This piece holds a servo and the lower end of its lead screw on the back of a robot's trunk. The screw raises the right arm. Measure from the servo's front face, with z along the screw.

Requirements:
- Servo body: 24 wide (x), y −12 to 34, z −32 to 0. It has a pilot 18.9 across and 2 high, four M3 threads on a 19 mm square, and ears with holes at y −16.2 and 38.2 for 2.9 mm screws.
- Bearing 10 × 19 × 7 at z 5.5 to 12.5, closed by a steel ring 26 mm square, which four bolts draw toward the servo. The screw's nut, 14 across flats, turns under it at z 2.5 to 5.5; both go in from +z, already on the screw.
- Trunk plate: flat face at x = 20, with 3.9 mm holes at y −6 and 28, z −18 and 3.
- The screw pushes and pulls with up to 750 N.
- Five a year, for use in room air.

The 750 N act 20 mm from the plate, so the mount has to resist 15 N m of tipping as well as the force itself.

I make it in sintered PA12 and bore the bearing seat afterwards to 18.95, a light press on the 19 mm ring. A lip 3.3 thick lies between bearing and servo. The screw pushes against this lip and pulls against the steel ring, so one bearing takes both directions.

The foot is 7.7 thick. It runs 25 mm back alongside the servo, with 0.3 of air, because this spreads the plate screws 21 mm apart. The farther pair then sees about 15,000 / (2 × 26 + 2 × 5² / 26) = 280 N a screw. Its four pilot holes are 2.8 across, for thread-forming screws through the plate.

A block 8 thick joins the foot to the servo's face and takes the ear screws.

CAD program (FreeCAD, mm):

```python
"""Lift mount right."""

import math
import FreeCAD as App
import Part
from FreeCAD import Vector


def pair(spots):
    """Each spot and its mirror image."""
    return [(s * p[0], *p[1:]) for p in spots for s in (1, -1)]


CLEAR = {3: 3.4}
PILOT = {2.9: 2.3, 3.5: 2.8}  # for thread-forming screws in nylon
SEAT = {"3800": 19 - 0.05}  # bored in nylon, for a pressed ring
PLATE_IN, PLATE = 42, 3  # the frame plates' inner faces and thickness
PLATE_OUT = PLATE_IN + PLATE
SERVO_HALF = 12
SERVO_EARS = [(0, -16.2), (0, 38.2)]
FACE_HOLES = pair([(9.5, 9.5), (9.5, -9.5)])
SERVO_PILOT = 2
LIP = 16.5
THRUST_BEARING = (5.5, 12.5)
THRUST_HALF = 13
LIFT_SCREW_Y = 65
MOUNT_SCREWS = [(y, z) for y in (-6, 28) for z in (-18, 3)]


def hull(low, high, height):
    """A prism stretched round two discs (y, radius) on the y axis."""
    (y1, r1), (y2, r2) = low, high
    lean = math.asin((r1 - r2) / (y2 - y1))
    c, s = math.cos(lean), math.sin(lean)
    right1, left1 = Vector(r1 * c, y1 + r1 * s, 0), Vector(-r1 * c, y1 + r1 * s, 0)
    right2, left2 = Vector(r2 * c, y2 + r2 * s, 0), Vector(-r2 * c, y2 + r2 * s, 0)
    wire = Part.Wire([
        Part.Arc(left1, Vector(0, y1 - r1, 0), right1).toShape(),
        Part.LineSegment(right1, right2).toShape(),
        Part.Arc(right2, Vector(0, y2 + r2, 0), left2).toShape(),
        Part.LineSegment(left2, left1).toShape(),
    ])
    return Part.Face(wire).extrude(Vector(0, 0, height))


def seat(d, mouth, floor):
    """A round seat from its mouth to its floor, with a lead-in."""
    lead = math.copysign(0.5, floor - mouth)
    way = Vector(0, 0, lead)
    cone = Part.makeCone(d / 2 + 0.5, d / 2, 0.5, Vector(0, 0, mouth), way)
    bore = Part.makeCylinder(d / 2, abs(floor - mouth) - 0.5, Vector(0, 0, mouth + lead), way)
    return cone.fuse(bore)


def make_lift_mount():
    foot = PLATE_OUT - LIFT_SCREW_Y
    low, high = THRUST_BEARING

    plate = Part.makeBox(-SERVO_HALF - 0.3 - foot, 49, 33, Vector(foot, -13, -25))
    plate = plate.makeFillet(2, [e for e in plate.Edges if e.CenterOfMass.z < -24.9 and e.BoundBox.YLength < 0.1])
    block = Part.makeBox(-4 - foot, 49, 8, Vector(foot, -13, 0))
    mount = plate.fuse(block).removeSplitter()

    # The block on a drive servo's face. The screw pushes its bearing against the lip, and pulls it against the thrust ring.
    mount = mount.fuse(hull((-7, 13), (37, 5), 8)).removeSplitter()
    thrust = Part.makeBox(2 * THRUST_HALF, 2 * THRUST_HALF, high, Vector(-THRUST_HALF, -THRUST_HALF, 0))
    thrust = thrust.makeFillet(3.5, [e for e in thrust.Edges if e.BoundBox.ZLength > 1])
    mount = mount.fuse(thrust).removeSplitter()

    for x, y in SERVO_EARS:
        mount = mount.cut(Part.makeCylinder(PILOT[2.9] / 2, 8, Vector(x, y, 0)))
    mount = mount.cut(seat(SEAT["3800"], high, low))
    mount = mount.cut(seat(19.1, 0, SERVO_PILOT + 0.2))
    mount = mount.cut(Part.makeCylinder((LIP + 0.4) / 2, high))
    for x, y in FACE_HOLES:
        mount = mount.cut(Part.makeCylinder(CLEAR[3] / 2, high, Vector(x, y, 0)))

    for y, z in MOUNT_SCREWS:
        mount = mount.cut(Part.makeCylinder(PILOT[3.5] / 2, 7.7, Vector(foot, y, z), Vector(1, 0, 0)))
    return mount.removeSplitter()


def make_lift_mount_right():
    return make_lift_mount().mirror(Vector(0, 0, 0), Vector(1, 0, 0))


result = make_lift_mount_right()
Part.show(result)
```
